Front and rear, a long member joins the two end frames of a bench and keeps them upright. It spans the 1,270 mm between the legs' inner faces, with its top level with the leg tops, 125 mm above the floor, and the case resting on it; a cleaner 90 mm high must pass below. Each end houses a threaded insert 17.3 mm square and 4 mm thick, flush with the end and centred 10 mm below the top, which an M6 bolt pulls against the 20 mm square leg; a lengthways push that slides the bench bends each end joint by 3.5 N·m, and 20,000 rails are made a year.

The insert calls for a hollow section a little over 17.3 mm inside. Tube of 20 × 20 × 1.2 mm has a 17.6 mm bore, which leaves 0.15 mm a side for fitting before welding. It also matches the legs' width, and its underside is 105 mm above the floor.

The push stresses the tube little: 3,500 N·mm / 506 mm³ = 7 MPa, so plain S235 is enough.

The ends matter most. The bolt pulls the whole end face against the leg, and a cut out of square would tilt the frame. Each rail is therefore sawn square to 1,270 mm, and the insert's weld is ground flush. The walls have no holes.

A scored line about 7 mm long and 0.4 mm deep lies across the outer face 6.5 mm from each end. Powder coat follows welding.

The part in FreeCAD (millimetres):

```python
"""Rail. Lies along x with its outer face up."""

import FreeCAD as App
import Part
from FreeCAD import Vector

LENGTH = 1320
TUBE = 20
TUBE_R = 2
FRAME_IN_X = 5
TICK_IN, TICK_L = 6.5, 6  # a scored line across the outer face near each end, just past the insert
SCORE_W, SCORE_DEPTH = 0.9, 0.4  # their vee section
TUBE_WALL = 1.2
LEG_X = LENGTH / 2 - FRAME_IN_X - TUBE / 2
RAIL_L = 2 * LEG_X - TUBE
TICK_X = RAIL_L / 2 - TICK_IN


def bar(length, size, radius):
    box = Part.makeBox(length, size, size, Vector(-length / 2, -size / 2, -size / 2))
    edges = [e for e in box.Edges if abs(e.tangentAt(e.FirstParameter).x) > 0.9]
    return box.makeFillet(radius, edges)


def tube(length, size, wall=TUBE_WALL):
    bore = bar(length, size - 2 * wall, TUBE_R - wall)
    return bar(length, size, TUBE_R).cut(bore)


def score():
    top, bottom = TUBE / 2, TUBE / 2 - SCORE_DEPTH
    r_top = SCORE_W / 2
    r_bottom = r_top - SCORE_DEPTH  # 45 degree flanks
    y = TICK_L / 2
    section = Part.makePolygon([
        Vector(-r_bottom, -y, bottom),
        Vector(r_bottom, -y, bottom),
        Vector(r_top, -y, top),
        Vector(-r_top, -y, top),
        Vector(-r_bottom, -y, bottom),
    ])
    middle = Part.Face(section).extrude(Vector(0, TICK_L, 0))
    end = Part.makeCone(r_bottom, r_top, SCORE_DEPTH, Vector(0, y, bottom), Vector(0, 0, 1), 180)
    other_end = end.rotated(Vector(0, 0, 0), Vector(0, 0, 1), 180)
    return middle.multiFuse([end, other_end]).removeSplitter()


tick = score()
rail = tube(RAIL_L, TUBE)
for x in (-TICK_X, TICK_X):
    rail = rail.cut(tick.translated(Vector(x, 0, 0)))

result = rail.removeSplitter()
Part.show(result)
```
